- Job: root segment of a gripper finger. It swings 60° on a 4 mm axle and carries the next segment's axle 71 mm below. Thirty a year, indoors.
- Datum: root axle, z up along the segment, x toward the finger's back, y along the axle.
- Root: this segment holds the axle, which must drive out for repair. The base's lugs lie beyond y ±9.5. Their two end flats, 4.7 mm from the axle and 30° either side of level, are the stops. A sleeve of 4.2 mm radius turns on the axle within y ±6.1. Its arm, at y 0.1 to 6.1, reaches 11.2 mm from the axle and swings between 52° above the x axis and 53° below it, with a heel up to 5.7 mm under the arm's centreline. Nylon washers, 6.5 mm outside and 0.5 mm thick, are bonded into this segment and run against the lugs.
- A 3 mm thick push rod, y -1.6 to -4.6, drives a 3 mm pin at (6.93, -4) with up to 237 N.
- Lower axle: bushes, 5.5 mm outside and 4 mm wide, between y 9.5 and 15.5 each side, up to 750 N each (estimate). The next segment fills y ±9.3.
- Two 3 mm links run behind the axles' line at y ±6.3 to ±9.3.
- A stretched cover needs a body 31 mm wide, from x -4.5 to 10.

Most of this segment has to be empty, because links run through it and another segment folds into its end. What remains is a channel open to the back: a 1.3 mm front web joining two cheeks. The cheeks are 2.5 mm thick, growing to 6 mm over the last stretch, where the bushes are pressed in.

At the root, two 3 mm ears straddle the turning sleeve. The axle slips through everything except the last 2.65 mm of one ear, so it is held yet drives out. The rod's pin sits in a fork with 1.4 mm sides: 237 / (2 x 1.4 x 3) = 28 MPa.

One sloping shoulder, 4.7 mm from the axle, meets one lug flat when open and the other when closed, so no separate stop is needed.

I mill it from 7075-T6, from the sides, back and front, and anodise it with the bores plugged: a 10 µm layer would close them by about 0.01 mm, and the pins' press is only 0.015 mm. The strong alloy suits pressed pins in thin walls.

The model, in CadQuery:

```python
"""First phalanx. Two ears and a fork for the push rod above, a channel with two cheeks below."""

import math
import cadquery as cq

LEAD = 0.3  # lead-in chamfer of the bush seats and the axle hole
PRESS = 0.02
PIN_PRESS = 0.015
SLIP = 0.02
CORNER = 1.6
SLOT_CORNER = 1.3
WIDE_CORNER = 2.6
PLAY, GLUE_GAP = 0.2, 0.05  # round what only has to pass, and in a bonded seat
FIRST = 71
OPEN = 60
CORE_BACK, CORE_FRONT, WEB_TOP, WEB_END, ROOT_FLOOR = 10, -4.5, -3.2, 4.7, 1.2
CHEEK_R = 4.5
HUB_R = 4.2
ROD_Y, FORK_Y, LINK_Y, CHEEK_Y = (1.6, 4.6), (0.1, 6.1), (6.3, 9.3), (9.5, 15.5)
FORK_SLOT, CHEEK_WALL, CHEEK_BOSS = (ROD_Y[0] - PLAY / 2, ROD_Y[1] + PLAY / 2), 2.5, 10  # a cheek is thinned between its bosses
RIB_LENGTH = 14
ROD_SLOT_FLOOR = 3.4
ROD_SLOT_END = 8.6
SLEEVE_ROOM, SLEEVE_ROOM_END = HUB_R + PLAY, 5.5  # for the sleeve between the two ears
CHEEK_CORNER = 1
LEVER = 8
FLEX_LEVER_ANGLE = 30
AXLE_D = 4
PIN_D = 3
EYE_R = 3.2
FINGER_BEARING = (4, 5.5, 4)
WASHER = (4.1, 6.5, 0.5)
WASHER_SINK = 0.35


def polar(radius, angle, about=(0, 0)):
    return about[0] + radius * math.cos(math.radians(angle)), about[1] + radius * math.sin(math.radians(angle))


def span(pair):
    return pair[1] - pair[0]


FLEX_PIN = polar(LEVER, FLEX_LEVER_ANGLE - OPEN)


def side_view(y):
    """Workplane at y with x to the right and z up; it extrudes toward -y."""
    return cq.Workplane("XZ", origin=(0, y, 0))


def on_side(point, y):
    """Workplane on the face at y, for a hole that runs toward the middle plane."""
    x, z = point
    return cq.Workplane(cq.Plane(origin=(x, y, z), xDir=(1, 0, 0), normal=(0, math.copysign(1, y), 0)))


def tangent(centre, radius, other):
    """Where the line from a circle to a point touches the circle, on the right."""
    dx, dy = other[0] - centre[0], other[1] - centre[1]
    angle = math.degrees(math.atan2(dy, dx) - math.acos(radius / math.hypot(dx, dy)))
    return polar(radius, angle, centre)


def shoulder(x):
    """A point of the first phalanx's sloping shoulder. It lies on one flat of the lugs when the finger is open, and on the other when it is closed."""
    slope = math.radians(OPEN / 2)
    return x, -(WEB_END + x * math.sin(slope)) / math.cos(slope)


def channel(y0, y1, top, bottom, floor=WEB_TOP, corner=CORNER, end=CORE_BACK + 1):
    """A pocket from the back of a phalanx."""
    return (
        cq.Workplane("YZ", origin=(floor, (y0 + y1) / 2, (top + bottom) / 2))
        .rect(y1 - y0, top - bottom)
        .extrude(end - floor)
        .edges("|X")
        .fillet(corner)
    )


front, back, fork_top = shoulder(CORE_FRONT), shoulder(CORE_BACK), FLEX_PIN[1] + EYE_R
cheek_corner = (CORE_BACK, CHEEK_CORNER - FIRST)
phalanx = (
    side_view(CHEEK_Y[1])
    .moveTo(*front)
    .lineTo(-CHEEK_R, -FIRST)
    .threePointArc((0, -FIRST - CHEEK_R), tangent((0, -FIRST), CHEEK_R, cheek_corner))
    .lineTo(*cheek_corner)
    .lineTo(*back)
    .close()
    .extrude(2 * CHEEK_Y[1])
)

# the ears, with a fillet between the hub and the root
fillet_x = ROOT_FLOOR + CORNER
fillet_z = -math.sqrt((HUB_R + CORNER) ** 2 - fillet_x**2)
on_hub = HUB_R / (HUB_R + CORNER)
hub_start = tangent((0, 0), HUB_R, front)
ear = (
    side_view(0)
    .moveTo(*hub_start)
    .lineTo(*front)
    .lineTo(CORE_FRONT, -RIB_LENGTH)
    .lineTo(ROOT_FLOOR, -RIB_LENGTH)
    .lineTo(ROOT_FLOOR, fillet_z)
    .tangentArcPoint((fillet_x * on_hub, fillet_z * on_hub), relative=False)
    .threePointArc((0, HUB_R), hub_start)
    .close()
    .extrude(LINK_Y[1], both=True)
)
fork = cq.Workplane(origin=(0, -FORK_Y[1], -RIB_LENGTH)).box(
    CORE_BACK, span(FORK_Y), fork_top + RIB_LENGTH, centered=False
)
phalanx = phalanx.union(ear).union(fork)

# a pocket from the front, which leaves an ear on each side of the sleeve
phalanx = phalanx.cut(
    channel(-LINK_Y[0], LINK_Y[0], 4 * HUB_R - SLEEVE_ROOM_END, -SLEEVE_ROOM_END, CORE_FRONT, end=SLEEVE_ROOM)
)
for y0, y1 in ((-CHEEK_Y[0], -FORK_Y[1]), (0, CHEEK_Y[0])):
    phalanx = phalanx.cut(
        side_view(y1)
        .polyline([shoulder(ROOT_FLOOR), (ROOT_FLOOR, -RIB_LENGTH - CORNER), (CORE_BACK, -RIB_LENGTH - CORNER), back])
        .close()
        .extrude(y1 - y0)
    )
phalanx = phalanx.cut(channel(-FORK_Y[0], LINK_Y[0], 2 * HUB_R, -RIB_LENGTH - 2 * CORNER))
phalanx = phalanx.cut(channel(-FORK_SLOT[1], -FORK_SLOT[0], 2 * HUB_R, -ROD_SLOT_END, ROD_SLOT_FLOOR, SLOT_CORNER))

# between two cheeks that end in bosses for the next axle's bearings
thin, beyond = CHEEK_Y[1] - CHEEK_WALL, -FIRST - 2 * CHEEK_R
phalanx = (
    phalanx.cut(channel(-thin, thin, -RIB_LENGTH, CHEEK_BOSS - FIRST, corner=WIDE_CORNER))
    .cut(channel(-CHEEK_Y[0], CHEEK_Y[0], -RIB_LENGTH, beyond))
    .cut(channel(-CHEEK_Y[0], CHEEK_Y[0], WEB_END - FIRST, beyond, CORE_FRONT - 1))
)
bush_seat = FINGER_BEARING[1] - PRESS
for y in (-CHEEK_Y[1], CHEEK_Y[1]):
    phalanx = phalanx.copyWorkplane(on_side((0, -FIRST), y)).cskHole(
        bush_seat, bush_seat + 2 * LEAD, 90, span(CHEEK_Y)
    )

# The axle slips through all but the far ear, and is tight in that alone. A thrust washer lies in each side of the head.
for y in (-LINK_Y[1], LINK_Y[1]):
    phalanx = phalanx.copyWorkplane(on_side((0, 0), y)).hole(WASHER[1] + GLUE_GAP, WASHER_SINK)
axle_side = on_side((0, 0), LINK_Y[1] - WASHER_SINK)
phalanx = phalanx.copyWorkplane(axle_side).cskHole(
    AXLE_D + SLIP, AXLE_D + SLIP + 2 * LEAD, 90, LINK_Y[1] - WASHER_SINK + FORK_Y[1]
)
phalanx = phalanx.copyWorkplane(axle_side).hole(AXLE_D - PIN_PRESS, 2 * LINK_Y[1])

phalanx = phalanx.copyWorkplane(on_side(FLEX_PIN, -FORK_Y[1])).hole(PIN_D - PIN_PRESS, span(FORK_Y))

result = phalanx
```
